Under the shank of a prosthetic foot, two metal rims can close by 15 mm and turn 10° each way. Your part sits between them and springs back both movements, at about 2 N m a degree in twist. It also keeps water and dust out of the shaft inside.

At rest the rims are 19 mm apart, 50 and 51 mm across. Each has a groove 25 to 40 mm in diameter, 4.5 mm deep from the rim, which opens in a 30° cone to 47 mm. The groove's outer wall has 32 half-round flutes of 3 mm. At full travel 4 mm remain between the rims, and the two 25 mm hubs inside the grooves meet. A foam core, 41 mm across and 27.4 mm long when free, stands inside and shares the load; it should press your part into the grooves.

Together they carry 1,530 N at each step with at most 5 mm of travel. 2,000 a year.

One piece can do both jobs if it is a hollow ring, shaped like a tyre: it folds outward under load and shears in twist. I use polyurethane rubber of 95 Shore A, 61 mm across, about 4.3 mm thick at the fold and 2.4 mm at the neck. The neck lies on the rim's cone, so it rolls there instead of bending over an edge.

Each bead lies against its groove's outer wall and has 32 half-round teeth. At 10° the torque is 20 N m, which on a 20 mm radius is about 31 N a tooth. A flange 1.8 mm thick reaches inward to 28 mm, and the core presses it on the groove's floor. The ring is 28.8 mm tall for 28 mm between the floors, so it is always squeezed and sealed.

No mould core would come out of the hollow past the flanges. The ring is therefore moulded with a straight bore and post-cured, and the hollow is turned. Two small lugs stand on one side.

CAD program (CadQuery, mm):

```python
"""Ring. Compression spring and torsion spring in one moulding, shaped like a tyre; its core presses each bead's flange on the groove's floor.
Together they give 2.5 mm under the wearer and 3.5 mm in walking, and their force rises all the way: 1950 N at 6 mm, 2600 at 10, 4200 at 13.
The core is near solid at 14 mm and 5900 N, before the rims nip the walls; the hubs back it up at 15. Twist takes 2 N m a degree."""

import math
import cadquery as cq

RING_GAP = 19
LEAD, EASE = 0.5, 0.3  # the teeth and the seam start LEAD from the ring's edge; EASE is the teeth's chamfer
RING_D, RING_EDGE_D = 61, 49.4
RING_BOW, RIDGE_H, RIDGE_W = 0.9, 0.5, 1
HOLLOW_D, HOLLOW_R = 53.4, 6
NECK_T, ROOF_D, ROOF_R = 2.4, 44, 4  # the neck lies on the seat's cone
BEAD_T, BEAD_BORE, BEAD_R, BEAD_DRAFT = 1.8, 28, 0.6, 0.6  # the bead's flange lies between the groove's floor and the core
RING_SQUEEZE = 0.4
GROOVE_D = 40
GROOVE_DEPTH = 4.5
MOUTH_D = 47
MOUTH_ANGLE = 30
TEETH, TOOTH_D = 32, 3  # half-round, on the beads' outer side, in flutes of the grooves
LUG_RADIUS = 27
LUG_Z = 3.2
LUG_H = 6.5
LUG_D, LUG_TOP_D, LUG_TOP_R = 4.2, 2.8, 1.1
RING_SEAM_ANGLE, RING_SEAM_ARC, RING_SEAM_H = -115, 1, 0.2  # on the lower flank, from the lugs


def tan(degrees):
    return math.tan(math.radians(degrees))


def bowed(a, b, rise):
    """The middle and the end of an arc from a to b that stands rise to the right of its chord."""
    way = (cq.Vector(b) - cq.Vector(a)).normalized()
    middle = (cq.Vector(a) + cq.Vector(b)) * 0.5 + cq.Vector(way.y, -way.x) * rise
    return (middle.x, middle.y), b


def face_line(sketch, corners):
    """A line of straights and tangent arcs through corners (x, y, radius)."""
    points = [cq.Vector(c[:2]) for c in corners]
    here = points[0]
    sketch = sketch.moveTo(here.x, here.y)
    for before, corner, after, (*_, radius) in zip(points, points[1:], points[2:], corners[1:]):
        come, go = (corner - before).normalized(), (after - corner).normalized()
        reach = radius * math.tan(come.getAngle(go) / 2)
        start = corner - come * reach
        if (start - here).Length > 1e-6:
            sketch = sketch.lineTo(start.x, start.y)
        here = corner + go * reach
        if radius:
            sketch = sketch.tangentArcPoint((here.x, here.y), relative=False)
    return sketch.lineTo(points[-1].x, points[-1].y)


def on_cone(radius):
    """How deep the seat's cone lies behind the rim at this radius."""
    return (MOUTH_D / 2 - radius) * tan(MOUTH_ANGLE)


def mirrored(corners):
    """Corners (radius, z, fillet) on the other side of the middle plane, in the opposite order."""
    return [(r, -z, radius) for r, z, radius in corners[::-1]]


def under_neck(radius):
    """The height of the neck's inner face over the ring's middle plane."""
    return RING_GAP / 2 + RING_SQUEEZE + on_cone(radius) - NECK_T / math.cos(math.radians(MOUTH_ANGLE))


def hollow_outline():
    """The ring's hollow from the lower flange to the upper: corners (radius, z, fillet)."""
    wall, flange = GROOVE_D / 2 - BEAD_T, RING_GAP / 2 + GROOVE_DEPTH + RING_SQUEEZE - BEAD_T
    roof = [(ROOF_D / 2, under_neck(ROOF_D / 2), ROOF_R), (wall, under_neck(wall), 2 * BEAD_R), (wall, flange, BEAD_R), (BEAD_BORE / 2, flange, 0)]
    return [*mirrored(roof), (HOLLOW_D / 2, 0, HOLLOW_R), *roof]


edge = RING_GAP / 2 + RING_SQUEEZE
groove, ridge, end = GROOVE_D / 2, RING_D / 2 - RIDGE_H, edge + GROOVE_DEPTH
draft = GROOVE_DEPTH * tan(BEAD_DRAFT)
bead = [(BEAD_BORE / 2, end, 0), (groove - draft, end, BEAD_R), (groove, edge + on_cone(groove), 0), (MOUTH_D / 2, edge, 0), (RING_EDGE_D / 2, edge, 0)]

section = cq.Workplane("XZ").transformed(rotate=(0, 180 - 180 / TEETH, 0))
ring = (
    face_line(section, [*mirrored(bead), *hollow_outline(), *bead])
    .threePointArc(*bowed((RING_EDGE_D / 2, edge), (ridge, RIDGE_W / 2), -RING_BOW))
    .lineTo(RING_D / 2, 0)
    .lineTo(ridge, -RIDGE_W / 2)
    .threePointArc(*bowed((ridge, -RIDGE_W / 2), (RING_EDGE_D / 2, -edge), -RING_BOW))
    .close()
    .revolve(360, (0, 0, 0), (0, 1, 0))
)

top, foot = (ridge + RING_SEAM_H, 0), (RING_EDGE_D / 2 + LEAD + RING_SEAM_H, LEAD - edge)
seam = (
    cq.Workplane("XZ")
    .transformed(rotate=(0, RING_SEAM_ANGLE, 0))
    .moveTo(*top)
    .threePointArc(*bowed(top, foot, -RING_BOW))
    .lineTo(foot[0] - 1, foot[1])
    .lineTo(top[0] - 1, 0)
    .close()
    .revolve(RING_SEAM_ARC, (0, 0, 0), (0, 1, 0))
)
ring = ring.union(seam)

tooth = (
    cq.Workplane(obj=cq.Solid.makeCone(TOOTH_D / 2, TOOTH_D / 2 - draft, GROOVE_DEPTH - LEAD))
    .translate((groove, 0, edge + LEAD))
    .edges(">Z")
    .chamfer(EASE)
)
teeth = cq.Workplane("XY").polarArray(0, 0, 360, TEETH).eachpoint(lambda loc: tooth.val().moved(loc))
lug = (
    cq.Workplane(obj=cq.Solid.makeCone(LUG_D / 2, LUG_TOP_D / 2, LUG_H))
    .translate((LUG_RADIUS, 0, LUG_Z))
    .edges(">Z")
    .fillet(LUG_TOP_R)
)
for flip in (0, 180):
    ring = ring.union(teeth.rotate((0, 0, 0), (1, 0, 0), flip))
    ring = ring.union(lug.rotate((0, 0, 0), (1, 0, 0), flip))

result = ring
```
